All cables of this switchboard arrive through its roof. Measure from the centre line and from the front.

Four supply conduits, trade size 3, come down to lugs 190 to 195 back, which stand at 89 left, 0, 89 right and 300 right. Eighteen feeder conduits, trade size 2 1/2, must pass behind the lugs and their brace, which end 262 back. Conduits not used must leave no opening.

The frame's top is 1013 wide and 635 deep. Flanges fill its outer 75 at each side and 24 at front and back. A gusset fills each corner, up to a line from 340 out and 32 in to 476 out and 170 in. M6 threads lie 480 out, 190 from front and back. M10 lifting eyes pass through 447 out, 105 from front and back.

The roof may weigh 9 kg and must be earthed. Indoors; 1,000 a year.

Twenty-two conduits have to fit between the frame's flanges. The four supply knockouts, 91.3 mm, stand in a row 190 mm back, in line with the phase lugs. The feeders' 75.4 mm knockouts follow in three rows of six, at 320, 425 and 530 mm. The first row's openings begin 20 mm behind the lug brace, and the last end 568 mm back, clear of the rear flange. At a pitch of 130 mm, six of them take 725 mm of width and miss the corner gussets.

Each knockout is pushed down 1 mm in a 1.5 mm sheet. Mild steel breaks through once the punch is about half way in, at 0.75 mm, so the sheared edge alone can't be trusted with the discs: they could drop onto live lugs and leave openings. Each knockout therefore has three ties, 3 mm wide, where the punch leaves the sheet uncut and it slopes down to the disc. Two ties opposite each other would let a push at the edge turn the disc about them; three, evenly spread, hold it on every side.

The sheet is flat steel, punched and powder coated. It covers 0.64 m², or 7.5 kg before punching; 2 mm would be 10 kg, over the limit. Four 7 mm holes take the screws, with bare seats for earthing, and four 11 mm holes pass the lifting eyes.

The model, in build123d:

```python
"""Roof. Four knockouts over the main lugs for the supply, and one for each feeder.
From the middle of its underside: Y runs to the back from mid-depth, 317.5 behind the frame's front."""

from math import radians, tan
from build123d import *

WIDTH, HEIGHT = 1016, 2286
DEPTH = 635
SKID_X = 447
FRAME_T = 2.5
COVER_T = 1.5
SIDE_X = WIDTH / 2 - COVER_T  # the frame's side, under the side sheet
ANCHOR_Y = 105
ANCHOR_D = 11
ROOF_SCREW_X = 480
ROOF_SCREW_Y = 190
SUPPLY_CONDUIT, FEEDER_CONDUIT, KNOCKOUT_H = 91.3, 75.4, 1  # NEMA 250 knockouts for trade sizes 3 and 2 1/2
CONDUIT_PITCH, FEEDER_Y = 130, (320, 425, 530)
TIES, TIE_W, TIE_L = 3, 3, 6  # of each knockout, whose edge breaks through elsewhere; their length is from 1 outside that edge
CLEAR_6 = 7
BAR_W = 70
BAR_Y = 155
UP = (Align.CENTER, Align.CENTER, Align.MIN)
CUT, BOTH = Mode.SUBTRACT, (-1, 1)


def span(pair):
    return pair[1] - pair[0]


def circles(plane, spots, d):
    with BuildSketch(plane) as pattern:
        with Locations(*spots):
            Circle(d / 2)
    return pattern.sketch


def across(sketch, length, mode=Mode.ADD, draft=0):
    """Extrudes a sketch evenly to both sides of its plane."""
    extrude(sketch, amount=length / 2, both=True, taper=draft, mode=mode)


def pierce(sketch):
    """Cuts a sketch through all."""
    across(sketch, 2 * HEIGHT, CUT)


def posts(spots, d, z, mode=Mode.ADD, draft=0):
    """Round bosses or holes along Z, d across at z[0]."""
    far = d - 2 * abs(span(z)) * tan(radians(draft))
    with Locations(*[Location((x, y, z[0]), (180 * (span(z) < 0), 0, 0)) for x, y in spots]):
        Cone(d / 2, far / 2, abs(span(z)), align=UP, mode=mode) if draft else Cylinder(d / 2, abs(span(z)), align=UP, mode=mode)


ROOF_SCREWS = [(i * ROOF_SCREW_X, j * (DEPTH / 2 - ROOF_SCREW_Y)) for i in BOTH for j in BOTH]
KNOCKOUTS = {SUPPLY_CONDUIT: [((k - 1.5) * CONDUIT_PITCH, BAR_Y + BAR_W / 2 - DEPTH / 2) for k in range(4)],
             FEEDER_CONDUIT: [((k - 2.5) * CONDUIT_PITCH, y - DEPTH / 2) for y in FEEDER_Y for k in range(6)]}


def roof_blank():
    """Flat, with a hole for a lifting eye over each corner brace"""
    with BuildPart() as sheet:
        Box(2 * SIDE_X, DEPTH - FRAME_T, COVER_T, align=UP)
        chamfer(sheet.edges().filter_by(Axis.Z), FRAME_T)
        pierce(circles(Plane.XY, ROOF_SCREWS, CLEAR_6))
        pierce(circles(Plane.XY, [(i * SKID_X, j * (DEPTH / 2 - ANCHOR_Y)) for i in BOTH for j in BOTH], ANCHOR_D))
    return sheet.part


def knockout_tie():
    """Uncut sheet that slopes down to a knockout's disc. From its outer end, with X away from the disc"""
    with BuildPart() as strip:
        with BuildSketch(Plane.XZ):
            Polygon((-TIE_L, -KNOCKOUT_H), (-2, 0), (0, 0), (0, COVER_T), (-2, COVER_T), (-TIE_L, COVER_T - KNOCKOUT_H), align=None)
        extrude(amount=TIE_W / 2, both=True)
    return strip.part


tie = knockout_tie()

with BuildPart() as roof:
    add(roof_blank())
    for d, spots in KNOCKOUTS.items():
        posts(spots, d, (0, -KNOCKOUT_H))
        posts(spots, d, (COVER_T, COVER_T - KNOCKOUT_H), CUT)
        with Locations(*[Pos(x, y) * Rot(0, 0, k * 360 / TIES) * Pos(X=d / 2 + 1) for x, y in spots for k in range(TIES)]):
            Box(TIE_L, TIE_W, 4 * COVER_T, align=(Align.MAX, Align.CENTER, Align.CENTER), mode=CUT)
            add(tie)

result = roof.part
```
